The rotating half of a hub motor that drives an indoor robot. Distances run outboard from the face where the motor's cover seats.
- Tyre: 138 mm bore, 40 wide, bonded on from 0 to 40.
- Magnet ring: 120 mm outside, bonded in from 5 to 34. The stator inside it reaches 33.
- Cover: spigot of 120 mm, 2.5 long, held by six M3 screws on a 129 mm circle.
- Outboard bearing 6003 (17 x 35 x 10), from 34 to 44. Its outer ring is held by the hub; its inner ring slides on the axle.
- The axle, 17 mm, ends at 60. A body panel stands at 70.
- Load: 350 N radially, half the full robot, and 12 N m of torque.
- Floors are wet with disinfectant; nothing may enter from outboard.
- 400 a year.

Magnets, tyre and bearing must share one axis, so this is a turned part: 6061-T6 bar, in two chuckings. At 400 a year a casting would still need all these faces machined.

The cup is bored to 120 mm and 34 deep. Its 9 mm rim leaves 3 mm of metal on each side of the M3 threads, which are 8 deep. A 6 mm web joins the rim to a 46 mm boss.

The bearing seat is 34.98 mm, a light press on the 35 mm ring, with 5.5 mm of wall round it. Behind it the bore steps down to 30 mm, which gives the ring a shoulder and clears the axle's nose. The boss ends in a closed 3 mm wall, 1 mm past the nose, so the outboard side needs no seal.

Torque is no problem for the magnet bond: 12 N m at 60 mm is 200 N, over 10,900 mm², or 0.02 MPa.

CAD program (CadQuery, mm):

```python
"""Wheel hub. Z runs outboard, and the face where the cover seats, from which the brief measures, is at z = 9."""

import math
import cadquery as cq

TYRE_W = 40
RIM_D = 138
ROTOR_D = 120
HUB_IN = 9
HUB_FLOOR = 43
HUB_BOSS = 46
PILOT_L = 16
PITCH = {2.5: 0.45, 3: 0.5, 4: 0.7, 5: 0.8, 6: 1, 8: 1.25}


def circle_of(count, across, start=0):
    return [(across / 2 * math.cos(math.radians(start + 360 * k / count)), across / 2 * math.sin(math.radians(start + 360 * k / count))) for k in range(count)]


HUB_SCREWS = circle_of(6, (RIM_D + ROTOR_D) / 2, 30)


def holes(face, points, d, depth):
    return face.pushPoints(points).circle(d / 2).extrude(depth)


def tapped(body, face, points, d, depth):
    """Blind threads, drilled three pitches deeper."""
    return body.cut(holes(face, points, d, depth)).cut(holes(face, points, d - PITCH[d], depth + 3 * PITCH[d]))


NOSE_Z = HUB_FLOOR + 10 + PILOT_L
RACE_SEAT = 34.98 / 2  # N7 for the 6003's outer ring
HUB_PROFILE = [(ROTOR_D / 2 + 0.5, HUB_IN), (RIM_D / 2 - 0.5, HUB_IN), (RIM_D / 2, HUB_IN + 0.5), (RIM_D / 2, HUB_IN + TYRE_W - 1), (RIM_D / 2 - 1, HUB_IN + TYRE_W), (HUB_BOSS / 2, HUB_IN + TYRE_W), (HUB_BOSS / 2, NOSE_Z + 3), (HUB_BOSS / 2 - 1, NOSE_Z + 4),
               (0, NOSE_Z + 4), (0, NOSE_Z + 1), (15, NOSE_Z + 1), (15, HUB_FLOOR + 10), (RACE_SEAT, HUB_FLOOR + 10), (RACE_SEAT, HUB_FLOOR + 0.5), (18, HUB_FLOOR), (ROTOR_D / 2, HUB_FLOOR), (ROTOR_D / 2, HUB_IN + 0.5)]

hub = cq.Workplane("XZ").polyline(HUB_PROFILE).close().revolve(360, (0, 0, 0), (0, 1, 0))
hub = tapped(hub, cq.Workplane("XY", origin=(0, 0, HUB_IN)), HUB_SCREWS, 3, 8)

result = hub
```
